We need a rear guard for the control board of a water softener. The board hangs behind a sloping panel, above a salt store, so damp and salt dust can settle on it. It runs on 24 V.

Take the middle of the board's rear face as datum, z pointing away from the panel. The board is 116 x 78 mm. Its four screw heads, at x ±53, y ±31, stand 2.3 mm proud. Connectors have their pins in a row at y −30, from x −29 to x 16, and their leads start at z 8. These leads must be plugged in with the guard in place. The panel offers two bosses at x ±70, y 0, with faces at z 1.4 and 2.3 mm holes. The cover behind begins at z 27. Make 60,000 a year.

Nothing loads this guard, so a plain ABS moulding with 2 mm walls does. It is an open tray, 124 x 86 mm outside, which overlaps the board by 4 mm all round. It is 21 mm deep, so its back lies at z 22.4 and clears the cover by over 4 mm. The walls have 1.5 degrees of draft, and the mould parts at the rim without slides.

Two ears, 12 wide and 2 thick, reach the bosses and have 3.4 mm holes for small tapping screws. One window of 66 x 14 mm lies over the connector row and reaches 9 mm beyond the last pin at one end and 12 at the other. I keep it to one row so that the rest of the board stays covered. The drawback is reach: the leads plug in about 14 mm below the box's back, which is awkward for fingers.

The model, in CadQuery:

```python
"""Electronics box.

Drawn from the panel's front: the brief's datum lies here at (0, -5, -10.6).
z points out of the panel toward the user, so x and z run opposite to the brief's; y runs the same way.
"""

import cadquery as cq

BOARD_W = 116
BOARD_H = 78
BOARD_V = -5
BOX_EARS, BOX_Z, BOX_EAR_Z = [(-70, BOARD_V), (70, BOARD_V)], -33, -12


def rounded(width, height, radius):
    return cq.Sketch().rect(width, height).vertices().fillet(radius)


def box_shape(inset):
    outline = rounded(BOARD_W + 8 - 2 * inset, BOARD_H + 8 - 2 * inset, 5 - inset)
    rim = cq.Plane(origin=(0, BOARD_V, BOX_EAR_Z), xDir=(1, 0, 0), normal=(0, 0, -1))
    return cq.Workplane(rim).placeSketch(outline).extrude(BOX_EAR_Z - BOX_Z - inset, taper=1.5)


ears = (
    cq.Workplane("XY", origin=(0, 0, BOX_EAR_Z))
    .moveTo(0, BOARD_V)
    .slot2D(BOX_EARS[1][0] - BOX_EARS[0][0] + 12, 12)
    .pushPoints(BOX_EARS)
    .circle(1.7)
    .extrude(-2)
)

# the plugs go in here
plugs = cq.Workplane("XY", origin=(8, -35, BOX_Z)).placeSketch(rounded(66, 14, 3)).extrude(2)

result = box_shape(0).union(ears).cut(box_shape(2)).cut(plugs)
```
